This is the front of a hot-swap fan tray. It lets the air out, holds the tray in its chassis and carries the handle. Positions are from the middle of its outer face, x right, z up.

- Chassis flange: 26 mm behind the face, M4 threads at (-125.5, ±73) and (125.5, 0).
- Captive screws: 6.4 mm hole; the shank flares behind the sheet to 8.4 mm, 0.8 mm high. Contact with the flange must stay flat.
- Next trays: 251 mm to either side, with the same cover.
- Inner plate: 230.2 x 197.2 mm outside. M3 nuts 16.5 mm behind the face: top x = ±73 and ±106, bottom x = ±73, sides z = ±52. Nothing may stand proud there.
- Handle: M5 screws at (-98.4, 82.6) and (98.4, -82.6); 750 N outward in all. Behind the face, each screw's head bears on a 2.5 mm steel backer, a separate part that lies in the corner, runs 42 mm along both rims and carries the pull out to them.
- LEDs, 3 mm: (104.5, 83) and (104.5, 77.5). Their board's posts, 4.2 mm: (99, 90) and (109, 90).
- Air: 42 l/s; openings 5 mm at most.
- 4,000 a year, indoors.

The single right-hand screw sets the material. It takes half the pull, 375 N, at 9.6 mm from the side wall. Over an ear 82 mm high that is about 183 MPa, with a higher peak, so I choose 1.2 mm cold-rolled HC380LA, steel of the S355 class. It is turret punched, folded, zinc plated and powder coated.

The pan is 233 x 200 mm and 26 mm deep, with 0.2 mm of play a side on the inner plate. Two ears on the left start 44 mm from mid-height and the right one ends at 41, so neighbouring covers interleave. Under each captive screw a pad is raised 1.2 mm. Its hollow takes the 0.8 mm flare, and the ear lies flat on the chassis.

The grille has 4.3 mm holes at 5.5 mm staggered pitch, 55% open, with webs one sheet thick. It leaves the corners whole for the handle and lights. Countersinks 0.85 mm deep keep the rim screws flush.

The model, in CadQuery:

```python
"""Cover."""

import math
import cadquery as cq

W = 233
H = 200
T, R = 1.2, 1.2  # sheet and inside bend radius
BEND = T + R
RIM = 26
RELIEF, WING = 1.6, BEND + 0.4  # bend reliefs; where the cover's top and bottom rims widen over its corners
EAR_X, EAR_Z, TAB_Z, EAR_R = 133, 44, 41, 2
THUMB_X, THUMB_Z, THUMB_HOLE = 125.5, 73, 6.4
THUMBS = [(-THUMB_X, THUMB_Z), (-THUMB_X, -THUMB_Z), (THUMB_X, 0)]
PAD_W, PAD_L, PAD_R, PAD_H = 10.4, 16, 3, 1.2  # the pad closes short of the ear's edge
PAD_Y = RIM - T - PAD_H
VENT_D, VENT_PITCH = 4.3, 5.5
VENT_UP = [15, 20, 23, 26, 27, 28, 29, 30, 31, 30, *[31, 32] * 11, 31, 30, 31, 30, 29, 28, 27, 26, 23, 22, 19]
VENT_DOWN = [15, 20, 23, 24, 27, 28, 29, 30, *[31, 30] * 4, 31, 32, 31, 30, 31, 30, 31, 32, *[31, 30] * 6, 29, 28, 27, 24, 23, 22, 17]
VENTS = [((i - len(VENT_UP) // 2) * VENT_PITCH * math.sqrt(3) / 2, k * VENT_PITCH / 2)
         for i, (up, down) in enumerate(zip(VENT_UP, VENT_DOWN)) for k in range(-down, up + 1, 2)]
HANDLE_SPAN = 257
HANDLE_ANGLE = 40
M5_CLEAR = 5.5
HANDLE_FEET = [(s * HANDLE_SPAN / 2 * math.cos(math.radians(HANDLE_ANGLE)), -s * HANDLE_SPAN / 2 * math.sin(math.radians(HANDLE_ANGLE))) for s in (-1, 1)]
LEDS = [(104.5, 83), (104.5, 77.5)]
LED_HOLE = 4
LIGHT_POSTS = [(99, 90), (109, 90)]
POST_D = 4.2
SINK_D = 5.5
SINK_HOLE = 3.8
RIM_SCREW_Y = 16.5
RIM_SCREW_X = 73
CORNER_SCREW_X = 106
RIM_SCREW_Z = 52

BOTH = (-1, 1)
FACE_HOLES = [(M5_CLEAR, HANDLE_FEET), (LED_HOLE, LEDS), (POST_D, LIGHT_POSTS)]


def flange(corner, out, up, width, height):
    """A bend and its leg. corner: the middle of the sharp outer corner; the flat runs out to it, and the leg stands up from it."""
    c = math.sqrt(0.5)
    plane = cq.Plane(origin=corner, xDir=out, normal=cq.Vector(out).cross(cq.Vector(up)))
    return (
        cq.Workplane(plane)
        .moveTo(-BEND, 0)
        .threePointArc((-BEND + BEND * c, BEND - BEND * c), (0, BEND))
        .lineTo(0, height)
        .lineTo(-T, height)
        .lineTo(-T, BEND)
        .threePointArc((-BEND + R * c, BEND - R * c), (-BEND, T))
        .close()
        .extrude(width / 2, both=True)
    )


def countersinks(body, origin, x_dir, normal, places):
    """Countersunk holes in a rim, at places along x_dir."""
    seat = cq.Workplane(cq.Plane(origin=origin, xDir=x_dir, normal=normal))
    return body.copyWorkplane(seat).pushPoints([(x, 0) for x in places]).cskHole(SINK_HOLE, SINK_D, 90, depth=T)


wide, high = W - 2 * BEND, H - 2 * BEND
pan = cq.Workplane("XY")
for s in BOTH:
    pan = pan.union(flange((0, 0, s * H / 2), (0, 0, s), (0, 1, 0), wide, RIM))
    pan = pan.union(cq.Workplane("XY").box(W, RIM - WING, T).translate((0, (RIM + WING) / 2, s * (H - T) / 2)))
    pan = pan.union(flange((s * W / 2, 0, 0), (s, 0, 0), (0, 1, 0), high, RIM))

# Ears: two on the left, and one on the right that nests between those of the next tray
for s, z0, z1 in ((-1, EAR_Z, high / 2), (-1, -high / 2, -EAR_Z), (1, -TAB_Z, TAB_Z)):
    wall = cq.Workplane("YZ", origin=(s * W / 2, 0, 0))
    notch = wall.center(RIM, (z0 + z1) / 2).rect(2 * BEND, z1 - z0).extrude(-s * T)
    ends = [(RIM, z) for z in (z0 - RELIEF / 2, z1 + RELIEF / 2) if abs(z) < high / 2]
    reliefs = cq.Workplane("YZ", origin=(s * W / 2, 0, 0)).pushPoints(ends).slot2D(2 * (BEND + T), RELIEF).extrude(-s * T)
    ear = flange((s * (W / 2 - T), RIM, (z0 + z1) / 2), (0, 1, 0), (s, 0, 0), z1 - z0, EAR_X - W / 2 + T)
    pan = pan.cut(notch).cut(reliefs).union(ear.edges("|Y").fillet(EAR_R))

# Thumb screw pads, pressed into the ears
pads = (
    cq.Workplane("XZ", origin=(0, PAD_Y, 0))
    .pushPoints(THUMBS)
    .rect(PAD_W + 2 * PAD_H, PAD_L + 2 * PAD_H)
    .extrude(-2 * PAD_H)
    .edges("|Y")
    .fillet(PAD_R + PAD_H)
    .faces("<Y")
    .chamfer(PAD_H)
)
thumb_holes = cq.Workplane("XZ", origin=(0, RIM, 0)).pushPoints(THUMBS).circle(THUMB_HOLE / 2).extrude(T + PAD_H)
pan = pan.union(pads).cut(pads.translate((0, T, 0))).cut(thumb_holes)

# Rim screws
for s in BOTH:
    pan = countersinks(pan, (0, RIM_SCREW_Y, s * H / 2), (1, 0, 0), (0, 0, s), (-RIM_SCREW_X, RIM_SCREW_X))
    pan = countersinks(pan, (s * W / 2, RIM_SCREW_Y, 0), (0, 0, 1), (s, 0, 0), (-RIM_SCREW_Z, RIM_SCREW_Z))
pan = countersinks(pan, (0, RIM_SCREW_Y, H / 2), (1, 0, 0), (0, 0, 1), (-CORNER_SCREW_X, CORNER_SCREW_X))

# The face, with its holes and vents
face = cq.Workplane("XZ").rect(wide, high)
for d, places in [*FACE_HOLES, (VENT_D, VENTS)]:
    face = face.pushPoints(places).circle(d / 2)
face = face.extrude(-T)

result = pan.union(face)
```
